- Keeps a silicone hose from sliding off the plain end of a charge-air pipe.
- Pipe: aluminium 6063, 50 mm outside, 2 mm wall, cut square. Its end face is the datum.
- Hose: 49.6 mm bore when free, 5 mm wall. It is pushed on by hand and covers the last 40 mm of the pipe.
- A sprung clip, 19 mm wide, grips the hose from 10.5 to 29.5 mm behind the datum. The part must stay clear of it.
- Air at 1.3 bar tries to part hose and pipe with 0.13 × π/4 × 50² = 255 N, while the engine rocks on rubber mounts.
- The air reaches 160 °C.
- Each generator set has four such pipe ends, so 800 a year.

A smooth pipe would leave only the clip's friction to hold 255 N on a hot, moving hose. A raised ring at the end gives the hose a step that it would have to climb under the clip.

The ring is 53 mm outside, a step of 1.5 mm. The hose stretches by (53 - 49.6) / 49.6 = 7% to pass it, which a hand can manage. The step's area is π/4 × (53² - 50²) = 243 mm², so the hose presses on it with about 1 MPa.

It is 4 mm wide and sits flush with the pipe's end, which leaves 6.5 mm to the clip. The bore of 50.2 mm slips over the pipe with 0.1 mm all round, close enough to weld the two together at the end face. The ring is 6063, like the pipe. The weld needs 4043 filler, because 6063 melted on its own tends to crack as it sets.

Rings are turned and parted off from 55 × 5 mm tube, because 53 mm with a wall of 1.4 mm is no stock size. They are then tumbled, because a sharp edge would cut the hose as it goes on.

CAD program (OpenSCAD, mm):

```openscad
// Bead ring.

$fn = 192;

bead_ring_bore = 50.2;
hose_bead = [53, 4];  // diameter and width

d = hose_bead[0];
width = hose_bead[1];
eps = 0.01;

difference() {
    cylinder(d = d, h = width);
    translate([0, 0, -eps])
        cylinder(d = bead_ring_bore, h = width + 2 * eps);
}
```
